A servo's second wheel has to turn round a fixed hood that covers the motor pinion, and lift the drive over it. Heights run from the deck: the hood is 6.4 mm across up to 2.9 mm and a 3.3 mm post stands on it to 5.6 mm; the driving pinion, 11 teeth of module 0.3 shifted out by 0.5, is 9.0 mm away between 1.2 and 3.3 mm and must turn 4.45 times faster; above it on that axis turns an 8.4 mm pinion, and another wheel's top lies at 1.2 mm. This wheel must carry a steel pinion with 3.53 mm stub teeth, which rests on the post and whose full teeth start at 7.7 mm, pass 0.18 N m at 540 rpm, and be made 200,000 times a year.

The hood forces a hat shape: a toothed rim low down, a hollow crown over the hood, and the pinion's seat on top. Brass C360 suits the turning from both sides and is strong enough, since 0.18 N m at 7.35 mm is 24 N on a tooth.

The 49 teeth are shifted in by 0.5, which keeps the centres at 9.0 mm. The rim is 1.5 mm thick and stands 0.3 mm above the wheel below.

The crown is squeezed between two neighbours. A 7.0 mm hollow clears the hood by 0.3 mm, and an 8.8 mm outside clears the 8.4 mm pinion by 0.38 mm, which leaves a 0.9 mm wall.

The hollow is 4.2 mm deep in a 6.2 mm height, so 2.0 mm remains for the 3.5 mm seat. The stub teeth are 0.03 mm larger in diameter, so they bite 0.015 mm deep into it. Rim and seat are turned in one holding, to run true.

The part in CadQuery (millimetres):

```python
"""Second wheel. A hat that turns over the hood of the motor pinion.

Origin: on the axis, in the underside of the rim, 1.5 mm above the deck.
"""

import math
import cadquery as cq

CHAMFER = 0.3
LEAD_IN = 0.15
PRESSURE_ANGLE = 20
# module, teeth, shift, topped, backlash: shift and topped in modules; backlash is this gear's share of the mesh's
WHEEL_2 = (0.3, 49, -0.5, 0, 0.02)
WHEEL_2_H = 1.5
SEAT_2 = 3.5
HAT_D, HAT_H, HAT_BORE, HAT_DEPTH = 8.8, 6.2, 7.0, 4.2


def tip_r(gear):
    module, teeth, shift, topped, _ = gear
    return module * (teeth / 2 + 1 + shift - topped)


def polar(r, angle):
    return r * math.cos(angle), r * math.sin(angle)


def toothed(gear):
    """The outline of an involute gear, with a tooth on +X."""
    module, teeth, shift, _, backlash = gear
    alpha, pitch, tip = math.radians(PRESSURE_ANGLE), module * teeth / 2, tip_r(gear)
    base, root = pitch * math.cos(alpha), pitch + module * (shift - 1.25)
    thick = module * (math.pi / 2 + 2 * shift * math.tan(alpha)) - backlash
    involute = lambda a: math.tan(a) - a
    half = lambda r: thick / (2 * pitch) + involute(alpha) - involute(math.acos(min(base / r, 1)))
    foot, step = max(base, root), 2 * math.pi / teeth
    flank = [foot + share * (tip - foot) for share in (0, 0.15, 0.4, 0.7, 1)]
    outline = cq.Workplane("XY").moveTo(*polar(root, half(root) - step))
    for k in range(teeth):
        right = [polar(r, k * step - half(r)) for r in flank]
        left = [polar(r, k * step + half(r)) for r in flank]
        outline = outline.lineTo(*polar(root, k * step - half(root)))
        if root < foot:
            outline = outline.lineTo(*right[0])
        outline = (
            outline.threePointArc(right[1], right[2])
            .threePointArc(right[3], right[4])
            .lineTo(*left[4])
            .threePointArc(left[3], left[2])
            .threePointArc(left[1], left[0])
        )
        if root < foot:
            outline = outline.lineTo(*polar(root, k * step + half(root)))
    return outline.close()


result = (
    cq.Workplane("XY")
    .circle(HAT_D / 2)
    .extrude(HAT_H)
    .faces(">Z")
    .edges()
    .chamfer(CHAMFER)
    .union(toothed(WHEEL_2).extrude(WHEEL_2_H))
    .cut(cq.Workplane("XY").circle(HAT_BORE / 2).extrude(HAT_DEPTH))
    .cut(cq.Workplane("XY").circle(SEAT_2 / 2).extrude(HAT_H))
    .faces(">Z")
    .edges(cq.selectors.RadiusNthSelector(0))
    .chamfer(LEAD_IN)
)
```
